A moulded plastic star knob tightens the arm of an indicator stand. Plastic threads would strip, so a metal insert, moulded into the knob, carries the load. Heights are from the face that turns on the washer.

- Bolt: M5 x 0.8, reaching 10 mm in, and up to 1 mm further as the knob is tightened.
- Steel washer: 10 mm outside, 5.3 bore. Only the insert may rub on it; the plastic starts at 0.3 mm.
- The plastic round it is a neck of 14 mm diameter, and the knob's outer face lies at 20.6 mm.
- Hand torque 3 N m and 3,000 N of pull. The insert may neither spin nor pull out.
- Molten plastic must not get into the thread.
- Made by the shop, 4,000 a year.

Because the end face turns on a steel washer under load, I choose brass, which also cuts quickly on our lathes. At 9 mm diameter the insert leaves 2.5 mm of plastic round it. Its face carries the 3,000 N on about 33 mm², or 90 MPa.

The M5 hole is blind and 12 mm deep: the bolt uses 10, and the rest is for tightening. The closed end keeps the melt out.

The insert is 18 mm long, with a knurl outside against turning. At 4.5 mm radius, 3 N m makes 670 N, only about 1.5 MPa over the knurled surface. A groove 2 mm wide and 1 deep locks it lengthwise. It starts at 13 mm, past the end of the hole, so it does not thin the threaded wall.

The part in CadQuery (millimetres):

```python
"""Knob insert."""

import cadquery as cq

EDGE = 0.3
BOLT_D = 5
INSERT_D = 9
INSERT_L = 18
INSERT_THREAD_L = 12
INSERT_GROOVE_Z, INSERT_GROOVE_W, INSERT_GROOVE_D = 13, 2, 7

# knurled, so that the knob turns it
insert = cq.Workplane("XY").circle(INSERT_D / 2).extrude(INSERT_L)
insert = insert.faces("<Z").edges().chamfer(EDGE)

groove = (
    cq.Workplane("XY")
    .workplane(offset=INSERT_GROOVE_Z)
    .circle(INSERT_D)
    .circle(INSERT_GROOVE_D / 2)
    .extrude(INSERT_GROOVE_W)
)
bore = cq.Workplane("XY").circle(BOLT_D / 2).extrude(INSERT_THREAD_L)

result = insert.cut(groove).cut(bore)
```
